The rod links an air piston to two levers. All lengths are from its shoulder in the piston, forward.
- Piston: acetal, with an M3 thread up to 8.6 mm deep behind the shoulder, and a 3.9 mm socket 3 mm long ahead of it that should grip the rod.
- Rod seal (3.8 mm ring) and a 4 mm bronze bush sweep the stretch from 4.5 to 14.7 mm during the 5.5 mm stroke.
- Two lever tips, 2.2 mm round and 4.2 mm wide, one on each side, at 18.45 mm. Their centres wander from 2.4 to 3.0 mm off the axis. Each loads the rod with up to 55 N when it pulls rearward and 36 N when it pushes forward.
- Around the levers the rod runs in a slot 4.4 mm wide. Nothing may reach beyond 21.5 mm.
- It is screwed in from the front, through seal and bush.
- Ten million greased cycles; 10,000 rods a year.

Lever tips rub in this rod for ten million cycles, so it is 42CrMo4, turned, hardened and tempered, then ground at the seal and in the groove. The shank is 3.97 mm: 0.03 mm of play in the bush, and tight in the piston's socket, which locks the thread. Its rear end tapers by 0.5 mm to pass the seal and start in the socket.

The head is 7.6 mm in diameter, with a groove 2.26 mm wide that leaves the tips 0.06 mm. The neck in it is 2.3 mm and clears them by 0.15 mm at their closest. The walls beside the groove are 1.2 mm thick; 55 N at 1.8 mm from the neck bends them to about 100 MPa.

Two flats, 4.1 mm apart, let the head into the 4.4 mm slot and take the spanner. The M3 thread has a 2.3 mm relief at the shoulder, pulled to 26 MPa by both levers together.

CAD program (FreeCAD, mm):

```python
"""Piston rod."""

import FreeCAD as App
import Part
from FreeCAD import Vector

LEAD_IN = 0.3
M3 = 3
BORE_FLOOR = 9.3
STROKE = 5.5
ROD_PLAY = 0.03
PIVOT_X = 41.5
TIP_D = 2.2
PISTON_L = 14
SOCKET_DEEP = 3
BUSH_BORE = 4
ROD_D, ROD_THREAD, RELIEF_D, RELIEF_L = BUSH_BORE - ROD_PLAY, 7.8, 2.3, 1.2
HEAD_D, HEAD_FLATS, HEAD_NECK, HEAD_WALL = 7.6, 4.1, 2.3, 1.2  # the flats take the spanner, and let the head into the 4.4 mm slot
ROD_X = BORE_FLOOR + PISTON_L - SOCKET_DEEP
HEAD_GROOVE_X, HEAD_GROOVE_W = PIVOT_X - STROKE / 2, TIP_D + 0.06


def turned(points):
    """A solid of revolution about z, from (diameter, z) corners."""
    corners = [Vector(d / 2, 0, z) for d, z in points]
    profile = Part.Face(Part.makePolygon(corners + corners[:1]))
    return profile.revolve(Vector(0, 0, 0), Vector(0, 0, 1), 360)


back = HEAD_GROOVE_X - HEAD_GROOVE_W / 2 - ROD_X
front, edge = back + HEAD_GROOVE_W, HEAD_D - 2 * LEAD_IN
rod = turned([(0, -ROD_THREAD), (RELIEF_D, -ROD_THREAD), (M3, -ROD_THREAD + (M3 - RELIEF_D) / 2), (M3, -RELIEF_L), (RELIEF_D, -RELIEF_L), (RELIEF_D, 0),
              (ROD_D - 0.5, 0), (ROD_D, 0.8), (ROD_D, back - HEAD_WALL), (HEAD_D, back - HEAD_WALL), (HEAD_D, back - LEAD_IN), (edge, back), (HEAD_NECK, back),
              (HEAD_NECK, front), (edge, front), (HEAD_D, front + LEAD_IN), (HEAD_D, front + HEAD_WALL - LEAD_IN), (edge, front + HEAD_WALL), (0, front + HEAD_WALL)])
for y in (-HEAD_FLATS / 2 - 2, HEAD_FLATS / 2):
    rod = rod.cut(Part.makeBox(HEAD_D, 2, HEAD_GROOVE_W + 2 * HEAD_WALL, Vector(-HEAD_D / 2, y, back - HEAD_WALL)))

result = rod.removeSplitter()
Part.show(result)
```
